- Lifts a wire against a fixed brass bar when a screw is turned.
- Datum: underside of the bar on the screw's axis; z up, y toward the wire's entry.
- Bar: 3.2 mm wide, 1.5 mm thick, running through the part along y.
- Screw: M3 x 0.5, its tip standing on the bar. It turns without advancing.
- Wires 0.5 to 4 mm²: 3.5 mm of opening below the bar, closing to nothing. The entry's floor is at z -3.5.
- When the clamp is shut, no wire may slip in beneath it.
- Guide shaft: 5.75 mm wide, narrowing to 5.47 at the top; y ±3.3, narrowing to ±3.16; top at z 7.35. A slot about 3.7 mm wide opens its front as far as y 4.5, with room down to z -7.4.
- Load: 830 N at 0.5 Nm, 60 N pull on the wire.
- Indoors; 180,000 a year.

At 830 N the floor decides the material. Loaded by a thin wire in the middle of its 3.7 mm span, a floor 6 mm long and 0.8 mm thick would see 830 x 3.7 / 8 / 0.64 = 600 MPa if its ends were held rigid. The sides are no thicker and give, so it sees more, though less than the 830 x 3.7 / 4 / 0.64 = 1200 MPa of free ends. Soft DC01 folds well but would yield at that, so the cage is case-hardened after forming and tapping, then plated.

It is blanked from strip and folded into a box 5.3 mm wide on a multi-slide. The roof ends lap, and the M3 thread runs through both leaves: 1.6 mm of thread instead of 0.8, and the screw pins the lap so that the box cannot open. The sides carry 830 / (2 x 0.8 x 6) = 86 MPa of pull, but at their feet the floor's ends bend them too, by up to 600 MPa more, so they need the hardening as much as the floor does.

At the front an apron, 2.8 mm wide, hangs 2.8 mm below the underside. With the cage fully raised it still reaches 0.1 mm below the entry's floor, so it bars the way under the cage.

CAD program (CadQuery, mm):

```python
"""Clamp cage. Folded from strip; the screw's thread runs through both leaves of the lapped roof and pins them.

Origin: underside of the floor on the screw's axis, 4.3 mm below the brief's datum with the clamp open, 0.8 mm with it shut.
"""

import cadquery as cq

CLAMP_TRAVEL = 3.5
CAGE_T, CAGE_R, CAGE_L, CAGE_MOUTH, APRON_W, APRON_H = 0.8, 0.4, 6, 3.7, 2.8, 3.6
LEAF_X = 1.8
LEAF_GAP = 0.25
BAR_T = 1.5
SCREW_D = 3
CAGE_W = CAGE_MOUTH + 2 * CAGE_T
CAGE_ROOF = CAGE_T + CLAMP_TRAVEL + BAR_T
CAGE_H = CAGE_ROOF + 2 * CAGE_T + LEAF_GAP
APRON_Y = CAGE_L / 2 + CAGE_R + CAGE_T


def round_at(body, radius, *corners):
    edges = [body.edges(cq.selectors.NearestToPointSelector(corner)).val() for corner in corners]
    return body.newObject(edges).fillet(radius)


outer, inner, lap = CAGE_W / 2, CAGE_MOUTH / 2, CAGE_ROOF + CAGE_T
outside = [(-outer, lap), (-outer, 0), (outer, 0), (outer, CAGE_H)]
inside = [(inner, lap + LEAF_GAP), (inner, CAGE_T), (-inner, CAGE_T), (-inner, CAGE_ROOF)]
cage = (
    cq.Workplane("XZ")
    .polyline([*outside, (-outer + CAGE_R, CAGE_H), (-outer + CAGE_R, lap + LEAF_GAP), *inside,
               (LEAF_X, CAGE_ROOF), (LEAF_X, lap)])
    .close()
    .extrude(CAGE_L / 2, both=True)
)
cage = round_at(cage, CAGE_R, *[(x, 0, z) for x, z in inside])
cage = round_at(cage, CAGE_R + CAGE_T, *[(x, 0, z) for x, z in outside])

# bars the way under the raised cage
apron = (
    cq.Workplane("YZ")
    .polyline([(0, 0), (APRON_Y - CAGE_T, 0), (APRON_Y - CAGE_T, CAGE_T - APRON_H), (APRON_Y, CAGE_T - APRON_H),
               (APRON_Y, CAGE_T), (0, CAGE_T)])
    .close()
    .extrude(APRON_W / 2, both=True)
)
apron = round_at(apron, CAGE_R, (0, APRON_Y - CAGE_T, 0))
apron = round_at(apron, CAGE_R + CAGE_T, (0, APRON_Y, CAGE_T))

screw_hole = (
    cq.Workplane("XY", origin=(0, 0, CAGE_H))
    .circle(SCREW_D / 2)
    .extrude(-(CAGE_H - CAGE_ROOF + CAGE_R))
)

result = cage.union(apron).cut(screw_hole)
```
